- Lower frame plate of a quadcopter: carries four arms, the boards and a 5 kg load on two 20 mm straps. Used outdoors; 3,000 a year.
- Datum: rotor centre, x right, y forward. Arms at 45, 135, 225 and 315 degrees; points on them as (along, across), across anticlockwise.
- Each arm clamp: M3 at (62.7, ±7) and (85, -4.4); 2.4 mm pegs at (68.5, 7) and (95, -3.2); a 5.7 mm screw head at (71.5, 0).
- M3 spacers: (44.8, 0) and (55.7, 0) on each arm; x, y (±18, 83.5), (±18.4, -102.4), (±9.25, -119.5).
- M3 for boards: 30.5 mm square at the centre; 20 mm square at y -79, for a transmitter. Both need air; fingers must reach forward-facing plugs near y 25.
- Camera-plate tabs, 7 x 2 mm, at (±10.5, 67). Between these plates a camera 19 mm wide looks forward over the nose, its pivot at y 77, 12.5 mm above this plate.
- Loads at each motor, 260 mm out: 39 N up; in a crash, 220 N sideways in the plate's plane.

The crash load sizes the sheet. About the screw pair at 62.7 mm, 220 N at 260 mm puts at most 220 x 197 / 22.3 = 1.94 kN on the third screw. In 1.5 mm sheet that is 430 MPa on the hole; 7075-T6 bears about 690 MPa before yielding.

The plate is drilled and routed from sheet, so a change of outline, hole or window needs no new tool. Ears 22.5 mm wide run out under the clamps, from a waist 90 mm wide.

Screw holes are 3.2 mm and peg holes 2.6 mm, so the pegs place each clamp before its screws go in. Four slots of 3 x 21 mm take the payload straps, 7.5 mm inside the waist's edge.

Four vents at the centre save mass and let air to the board, and leave webs running from arm to arm. Further windows cool the transmitter, let warm air out behind the boards, and admit a finger to the plugs.

The part in CadQuery (millimetres):

```python
"""Bottom plate."""

import math
import cadquery as cq

ARMS = {"front right": 45, "front left": 135, "rear left": 225, "rear right": 315}
BOTTOM_T = 1.5
M3_CLEAR = 3.2
WAIST, SHOULDER_Y = 45, 60.5
EAR_END, EAR_HALF, EAR_ROOT_HALF, EAR_STEP = 98.5, 11.25, 13.5, 70
NOSE_Y, NOSE_HALF, NOSE_ROOT_HALF = 88.5, 23, 24
NOTCH_Y, NOTCH_HALF, NOTCH_MOUTH_HALF = 81, 11.5, 13.5
TAIL_Y, TAIL_HALF, TAIL_TAPER_Y, TAIL_END_HALF = -124.5, 22.7, -101, 16
CORNER_R, WINDOW_R = 2, 1.5
ROOT_POSTS = (44.8, 55.7)
ROOT_PAIR = [(62.7, 7), (62.7, -7)]
ROOT_FOOT = (85, -4.4)
ROOT_PEGS = [(68.5, 7), (95, -3.2)]
PEG_HOLE = 2.6
NOSE_POST, WAIST_POST, TAIL_POST = (18, 83.5), (18.4, -102.4), (9.25, -119.5)
NOSE_SLOT_W = 6
VENT_APEX, VENT_EAVES, VENT_BASE, VENT_HALF = 6.5, 15.5, 23.5, 9
TAB_Y, TAB_L, TAB_SLOT_W = 67, 7, 2.1
PLUG_WINDOW, VTX_WINDOW, PIN_WINDOW_D, AIR_WINDOW, AIR_WINDOW_Y = (36, 14), (12, 22), 6.2, (32, 14), -53
PAYLOAD_SLOT, PAYLOAD_SLOT_AT = (3, 21), (36, 13.5)  # for two 20 mm straps
PAD_Y = 35
CLAMP_PIN = 71.5
CAMERA_W = 19
CHEEK_T = 2
CHEEK_X = (CAMERA_W + CHEEK_T) / 2
STACK = 30.5
VTX_Y = -79
VTX_HOLES = 20


def on_arm(along, across, angle=45):
    """A point given along and across an arm, in plan."""
    c, s = math.cos(math.radians(angle)), math.sin(math.radians(angle))
    return (along * c - across * s, along * s + across * c)


def both_sides(*points):
    return [(side * x, y) for x, y in points for side in (1, -1)]


def square(size, y=0):
    return both_sides((size / 2, y + size / 2), (size / 2, y - size / 2))


def on_arms(*points):
    return [on_arm(*p, a) for a in ARMS.values() for p in points]


BODY_POSTS = on_arms(*[(r, 0) for r in ROOT_POSTS]) + both_sides(NOSE_POST, WAIST_POST)
TAIL_POSTS = both_sides(TAIL_POST)


def rounded_polygon(points, radius):
    return cq.Workplane("XY").polyline(points).close().extrude(BOTTOM_T).edges("|Z").fillet(radius)


def rounded_window(width, height, y, radius):
    return cq.Workplane("XY", origin=(0, y, 0)).rect(width, height).extrude(BOTTOM_T).edges("|Z").fillet(radius)


def plate_blank():
    """Outline with camera notch, tab slots, and the holes for the spacers and each clamp's screw pair."""
    ear = [(WAIST, WAIST - EAR_ROOT_HALF * math.sqrt(2)), on_arm(EAR_STEP, -EAR_ROOT_HALF), on_arm(EAR_STEP + 3, -EAR_HALF),
           on_arm(EAR_END, -EAR_HALF), on_arm(EAR_END, EAR_HALF), (SHOULDER_Y - EAR_HALF * math.sqrt(2), SHOULDER_Y)]
    nose = [(NOSE_ROOT_HALF, SHOULDER_Y), (NOSE_HALF, NOSE_Y), (NOTCH_MOUTH_HALF, NOSE_Y), (NOTCH_HALF, NOTCH_Y)]
    tail = [(TAIL_END_HALF, TAIL_Y), (TAIL_HALF, TAIL_TAPER_Y), (TAIL_HALF, -SHOULDER_Y)]
    right = tail + [(x, -y) for x, y in reversed(ear)] + ear + nose
    return (
        rounded_polygon(right + [(-x, y) for x, y in reversed(right)], CORNER_R)
        .pushPoints(both_sides((CHEEK_X, TAB_Y)))
        .slot2D(TAB_L - 0.6 + TAB_SLOT_W, TAB_SLOT_W, 90)
        .cutBlind(BOTTOM_T)
        .pushPoints(on_arms(*ROOT_PAIR) + BODY_POSTS + TAIL_POSTS)
        .circle(M3_CLEAR / 2)
        .cutBlind(BOTTOM_T)
    )


def plate_vent():
    """One of the four windows at the rotor centre; the webs between them run from arm to arm."""
    return rounded_polygon([(VENT_APEX, 0), (VENT_EAVES, -VENT_HALF), (VENT_BASE, -VENT_HALF), (VENT_BASE, VENT_HALF), (VENT_EAVES, VENT_HALF)], WINDOW_R)


plate, vent = plate_blank(), plate_vent()
for angle in range(0, 360, 90):  # they lighten the plate and let air to the speed controller's underside
    plate = plate.cut(vent.rotate((0, 0, 0), (0, 0, 1), angle))

plate = (
    plate
    .cut(rounded_window(NOSE_SLOT_W, 12, TAB_Y + 3, WINDOW_R))
    # the payload's straps go through these and round the edge
    .rarray(2 * PAYLOAD_SLOT_AT[0], 2 * PAYLOAD_SLOT_AT[1], 2, 2)
    .slot2D(PAYLOAD_SLOT[1], PAYLOAD_SLOT[0], 90)
    .cutBlind(BOTTOM_T)
    .cut(rounded_window(*PLUG_WINDOW, PAD_Y, 2 * CORNER_R))  # a finger reaches the stack's plugs
    .cut(rounded_window(*VTX_WINDOW, VTX_Y, 2 * CORNER_R))  # air for the transmitter
    .cut(rounded_window(*AIR_WINDOW, AIR_WINDOW_Y, 2 * CORNER_R))  # the stack's warm air leaves behind it
    # for the heads of the clamps' pin screws
    .pushPoints(on_arms((CLAMP_PIN, 0)))
    .circle(PIN_WINDOW_D / 2)
    .cutBlind(BOTTOM_T)
    .pushPoints(on_arms(*ROOT_PEGS))
    .circle(PEG_HOLE / 2)
    .cutBlind(BOTTOM_T)
    .pushPoints(on_arms(ROOT_FOOT) + square(STACK) + square(VTX_HOLES, VTX_Y))
    .circle(M3_CLEAR / 2)
    .cutBlind(BOTTOM_T)
)

result = plate
```
